This piece hangs a gripper beside a robot's tool flange. Datum: centre of the flange's face; z out of it, x toward the gripper.

1. Flange: 100 mm across, six M8 on 80, the first on x, a centring ring of 50 mm standing 4.8 mm out, and an 8 mm pin at radius 40, 30° from x toward +y, standing 10 mm out.
2. Gripper adapter at x 172, facing along x: four M8 at y ±32, z −9 and 15.
3. Behind the flange, the robot's nose is 126 mm across from z −17 on. From about z −30 on, its fork reaches up to 150 mm from the axis.
4. Hose clamp on the front: M6 at (90, 42.5) and (90, −14.5). Hose cover: M6 at (40, −41) and (68, −41).
5. Load: a 15 kg workpiece 358 mm off the flange's axis, and 8 kg of gripper at about 250 mm.
6. Coolant splash. Low weight.
7. 1,500 a year.

The gripper's screws span z −9 to 15, so the far end needs depth on both sides of the flange's plane. Over the flange the bracket is 26 mm thick. Beyond x 58 its back slopes down to a heel that reaches z −20. The end face becomes 46 × 100 mm, the slope stays clear of the 126 mm nose, and the heel passes about 10 mm in front of the fork.

The greatest bending is at the flange's edge: 147 N × 0.308 m + 78 N × 0.2 m = 61 Nm. On 100 × 26 mm that is about 5 MPa. The thickness therefore serves stiffness and the screws, whose heads are sunk 7 mm.

A 50 mm recess and a reamed 8 mm hole locate it on the ring and the pin. The other end is a half circle of 50 mm radius, like the flange.

It is milled from a block of 6061-T6, sawn from 50 mm plate, which holds the 46 mm of the end face, and is left bare, as this alloy resists coolant splash.

CAD program (build123d, mm):

```python
"""Tool bracket."""

import math
from typing import NamedTuple
from build123d import *

DRAFT = 1.5
EDGE = 0.5  # lead-in chamfer
PITCH = {3: 0.5, 4: 0.7, 5: 0.8, 6: 1, 8: 1.25, 10: 1.5, 12: 1.75, 16: 2, 20: 2.5}
CLEAR = {3: 3.4, 4: 4.5, 5: 5.5, 6: 6.6, 8: 9, 10: 11, 12: 13.5, 16: 17.5, 20: 22}
SINK = {4: 8, 5: 9.5, 6: 11, 8: 14.5}  # counterbores
X, Y, Z = Vector(1, 0, 0), Vector(0, 1, 0), Vector(0, 0, 1)


class Cut(NamedTuple):
    """Round machined features that enter a face; the plane's z points out of the metal."""
    kind: str  # skim (an open face), face, bore, seat (a bore with a fit), clear, tap, drill, ream
    at: Plane
    d: float  # diameter, or the screw's size for clear and tap
    depth: float = 0
    spots: tuple = ((0, 0),)
    sink: float = 0  # depth of a counterbore
    cored: float = 0  # diameter that is hollow already
    above: float = 0  # metal that stands over the plane
    through: bool = False
    fine: float = 0  # the pitch of a fine thread

    @property
    def pitch(self):
        return self.fine or PITCH[self.d]

    @property
    def drill(self):
        if self.kind == "tap":
            return round(self.d - self.pitch + 0.01, 1)
        return CLEAR[self.d] if self.kind == "clear" else self.d - 0.2 * (self.kind == "ream")


class Sheet(NamedTuple):
    """A sheet piece: its flat face on z = 0, anticlockwise, and flanges (edge, length, angle, radius of the free corners) on whole edges."""
    t: float
    corners: list
    holes: list = ()  # x, y, diameter
    windows: list = ()
    flanges: list = ()


def polar(r, angle):
    return r * math.cos(math.radians(angle)), r * math.sin(math.radians(angle))


def ring(circle, count, start=0.0):
    return [polar(circle / 2, start + 360 * k / count) for k in range(count)]


def four(x, y):
    return [(x, y), (-x, y), (-x, -y), (x, -y)]


def facing(way, x=0, y=0, z=0, turn=0):
    """The plane through a point that looks along an axis. Its x is the piece's x, or its y on a plane that looks along x."""
    return Plane((x, y, z), (Y if way.X else X).rotate(Axis((0, 0, 0), way), turn), way)


class Clamp(NamedTuple):
    """Bought split clamp: two feet on z = 0, the bore along x. It is not built here; only the places of its feet are used."""
    bore: float
    rise: float
    wide: float = 24
    one_sided: bool = False  # both feet on -y
    hinged: bool = False  # one screw on +y closes its lid
    band: bool = False  # a rubber-lined steel band with a screw, in place of the two halves
    block: bool = False  # square halves, as high over the bore as under it
    lift: float = 0  # the angle at which the bore rises toward +x

    @property
    def feet(self):
        half = self.bore / 2 + 15
        return [(9, -half), (-9, -half)] if self.one_sided else [(0, half), (0, -half)]


CONDUIT = 40
HOSE = 27
WHOLE_SET, TRUNK_SET, COLUMN_LEADS, WRIST_LEADS = 35, 27, 23, 19.5  # diameters of cable bundles, for clamps elsewhere on the robot
CLAMPS = {"Conduit clamp": Clamp(CONDUIT, 40, 34, one_sided=True, hinged=True), "Base clamp": Clamp(WHOLE_SET, 30), "Trunk clamp": Clamp(TRUNK_SET, 40, 12, one_sided=True, band=True), "Lead clamp": Clamp(COLUMN_LEADS, 44, 16),
          "Arm clamp": Clamp(TRUNK_SET, 24, 16), "Wrist lead clamp": Clamp(WRIST_LEADS, 24, 16), "Hose clamp": Clamp(HOSE, 30, 30),
          "Rail clamp": Clamp(HOSE, 30, 30, lift=7), "Tool clamp": Clamp(HOSE, 38, 24, block=True)}
TOOL_SPOTS, TOOL_PIN = ring(80, 6), [polar(40, 30)]
BRACKET_HALF, BRACKET_THICK, BRACKET_HEEL, BRACKET_END = 50, 26, (58, 84, -20), 172
BRACKET_SIDE = [(-BRACKET_HALF, 0), (BRACKET_HEEL[0], 0, 12), (BRACKET_HEEL[1], BRACKET_HEEL[2], 12), (BRACKET_END, BRACKET_HEEL[2]), (BRACKET_END, BRACKET_THICK), (-BRACKET_HALF, BRACKET_THICK)]
GRIPPER_AT = facing(X, BRACKET_END, 0, 3, 90)  # x of this plane is the way that the jaws run
TOOL_SCREWS = Cut("clear", facing(Z, z=BRACKET_THICK), 8, BRACKET_THICK, TOOL_SPOTS, sink=7)
TOOL_CLAMP_AT, HOSE_GUARD_AT = facing(Z, 90, 14, BRACKET_THICK), facing(-Y, 0, -22, BRACKET_THICK)
HOSE_GUARD = Sheet(4, [(30, 8), (78, 8), (78, 18, 3), (74, 24, 6), (80, 80, 3), (94, 80), (103, 122), (103, 130, 3), (88, 130, 3), (84, 124), (30, 76), (20, 76, 6), (8, 28, 5), (30, 18, 5)],
                   flanges=[(0, 20, 90, 5), (5, 30, -90, 5), (9, 44, -90, 8)])
HOSE_GUARD_SCREWS = Cut("clear", facing(Y, 0, HOSE_GUARD.t), 6, HOSE_GUARD.t, [(x, -19) for x in (40, 68)])
GRIPPER_PLATE_THICK = 26
GRIPPER_PLATE_SCREWS = Cut("clear", facing(Z, z=GRIPPER_PLATE_THICK), 8, GRIPPER_PLATE_THICK, four(12, 32), sink=11)
TOOL_BRACKET_CUTS = [TOOL_SCREWS, Cut("tap", TOOL_CLAMP_AT, 6, 12, CLAMPS["Tool clamp"].feet), Cut("seat", facing(-Z), 50, 5), Cut("ream", facing(-Z), 8, 11, [(x, -y) for x, y in TOOL_PIN]),
                     Cut("tap", GRIPPER_AT, 8, 17, GRIPPER_PLATE_SCREWS.spots), Cut("tap", facing(Z, *HOSE_GUARD_AT.origin), 6, 12, HOSE_GUARD_SCREWS.spots)]


def rounded(corners):
    """Start, middle and end of each corner (x, y, radius) of an outline; a sharp corner has no middle."""
    out = []
    for k, (x, y, *r) in enumerate(corners):
        p = Vector(x, y)
        if not any(r):
            out.append((p, None, p))
            continue
        a, b = ((Vector(*corners[n % len(corners)][:2]) - p).normalized() for n in (k - 1, k + 1))
        half = math.radians(a.get_angle(b)) / 2
        out.append((p + a * (r[0] / math.tan(half)), p + (a + b).normalized() * (r[0] / math.sin(half) - r[0]), p + b * (r[0] / math.tan(half))))
    return out


def outline(corners, at=Plane.XY):
    """A sketch of lines with rounded corners."""
    points, edges = rounded(corners), []
    for (start, middle, end), (onward, _, _) in zip(points, points[1:] + points[:1]):
        if middle is not None:
            edges.append(Edge.make_three_point_arc(start, middle, end))
        if (onward - end).length > 1e-6:
            edges.append(Edge.make_line(end, onward))
    return at * Face(Wire(edges))


def spun(profile, at=Plane.XY):
    """The solid that a profile of (diameter, z, corner radius) sweeps about a plane's z."""
    return at * Solid.revolve(outline([(d / 2, *rest) for d, *rest in profile], Plane.XZ), 360, Axis.Z)


def pad(corners, z0, z1, at=Plane.XY, draft=0, mode=Mode.ADD):
    extrude(outline(corners, at.offset(z0)), abs(z1 - z0), dir=at.z_dir * (z1 - z0), mode=mode) if not draft else add(drafted(corners, z0, z1, at, draft), mode=mode)


def inset(corners, by):
    """An anticlockwise outline, moved inward."""
    out = []
    for k, (x, y, *r) in enumerate(corners):
        p = Vector(x, y)
        a, b = (p - Vector(*corners[k - 1][:2])).normalized(), (Vector(*corners[(k + 1) % len(corners)][:2]) - p).normalized()
        q = p + Z.cross(a + b) * (by / (1 + a.dot(b)))
        out.append((q.X, q.Y, max(r[0] - math.copysign(by, a.cross(b).Z * by), 1) if any(r) else 0))
    return out


def drafted(corners, z0, z1, at=Plane.XY, draft=DRAFT):
    tip = inset(corners, abs(z1 - z0) * math.tan(math.radians(draft)))
    return Solid.make_loft([outline(c, at.offset(z)).outer_wire() for c, z in ((corners, z0), (tip, z1))], ruled=True)


def machine(cuts):
    """Takes faces, bores and holes off the piece that is being built."""
    for c in cuts:
        top, d = c.above, CLEAR[c.d] if c.kind == "clear" else c.d
        profile = [(0, top), (d, top), (d, -c.depth), (0, -c.depth)]
        if c.kind == "seat":
            profile[1:2] = [(d + 2 * EDGE, top), (d, -EDGE)]
        if c.sink:
            wide = SINK[c.d] if c.kind == "clear" else CLEAR[c.d]
            profile[1:2] = [(wide, top), (wide, -c.sink), (d, -c.sink)]
        if c.kind in ("tap", "ream") and not c.through:
            end = c.depth + (2.5 * c.pitch if c.kind == "tap" else 1)
            profile[-1:] = [(c.drill, -c.depth), (c.drill, -end), (0, -end - 0.3 * c.drill)]
        if c.kind == "drill" and not c.through:
            profile[-1] = (0, -c.depth - 0.3 * d)
        one = spun(profile)
        add([c.at.location * Pos(*s) * one for s in c.spots], mode=Mode.SUBTRACT)


BRACKET_FRONT = [(-BRACKET_HALF, -BRACKET_HALF, BRACKET_HALF), (BRACKET_END, -BRACKET_HALF), (BRACKET_END, BRACKET_HALF), (-BRACKET_HALF, BRACKET_HALF, BRACKET_HALF)]

with BuildPart() as bracket:
    pad(BRACKET_FRONT, BRACKET_HEEL[2], BRACKET_THICK)
    pad(BRACKET_SIDE, -BRACKET_HALF, BRACKET_HALF, facing(-Y), mode=Mode.INTERSECT)
    machine(TOOL_BRACKET_CUTS)

result = bracket.part
```
